Hands lift the hatch of an outdoor robot by its edge, a bare laser-cut 2 mm stainless sheet, so the straight front edge, 308 long, needs covering. At both ends the sheet's edge turns back by 66.5 degrees, where similar covers on the next edges must meet this one without a gap. The sheet's underside lies 2 above the deck, and a foam gasket starts 7.9 behind the sheet's edge; neither may be touched. The cover sees sun, rain and road dirt, carries no load beyond a hand's pull, and 300 are needed a year.

A U profile in EPDM, which stands sun and rain, can be pushed on and replaced without glue. At 300 a year it is extruded stock, cut to length.

Its slot is 1.8 wide, so the lips grip the 2 mm sheet with 0.1 of squeeze each. The lips are 1.7 thick: the lower one, spread by 0.1, then clears the deck by 0.3. The profile is 9 deep and takes 7.4 of the sheet, so it stops 0.5 short of the foam.

The ends are mitred at half the corner's turn, 33.25 degrees, so that the neighbouring strips close the corner. With 1.6 of rubber outside the sheet, the strip measures 310 along its outer face. Small chamfers of 0.8 break its outer edges.

The part in CadQuery (millimetres):

```python
"""Hatch front trim."""

from math import degrees, radians, tan
import cadquery as cq

SHEET = 2
HATCH_EDGE = [(155, -427), (185, -358), (185, -92)]
TRIM_LIP, TRIM_DEEP, TRIM_GRIP = 1.6, 9, 0.2


def mirrored(half):
    """A whole outline, anticlockwise, from its left half listed front to rear."""
    return [*half, *((-x, y) for x, y in reversed(half))]


def corner_turns(outline):
    """Degrees by which a closed outline turns at each corner."""
    ways = [cq.Vector(b) - cq.Vector(a) for a, b in zip(outline[-1:] + outline, outline + outline[:1])]
    return [degrees(m.getAngle(n)) for m, n in zip(ways, ways[1:])]


def trim_section(t):
    """A rubber U, open toward +y; its lips stand a little closer than the sheet that they grip."""
    outer, slot = t / 2 + TRIM_LIP, (t - TRIM_GRIP) / 2
    half = [(TRIM_LIP, slot), (TRIM_DEEP, slot), (TRIM_DEEP, outer), (0.8, outer), (0, outer - 0.8)]
    return half + [(y, -z) for y, z in reversed(half)]


def trim(long, t, mitres=(0, 0)):
    start, end = (TRIM_DEEP * tan(radians(m)) for m in mitres)
    plan = [(0, 0), (long, 0), (long - end, TRIM_DEEP), (start, TRIM_DEEP)]
    mitred = cq.Workplane("XY").polyline(plan).close().extrude(t / 2 + 2 * TRIM_LIP, both=True)
    return cq.Workplane("YZ").polyline(trim_section(t)).close().extrude(long).intersect(mitred)


def hatch_trim_size(k):
    """Length, sheet and mitres of the trim on the hatch's k-th edge: front, flank, side, rear."""
    outline = mirrored(HATCH_EDGE)
    turns = corner_turns(outline)
    return (cq.Vector(outline[k]) - cq.Vector(outline[k - 1])).Length, SHEET, (turns[k - 1] / 2, turns[k] / 2)


result = trim(*hatch_trim_size(0))
```
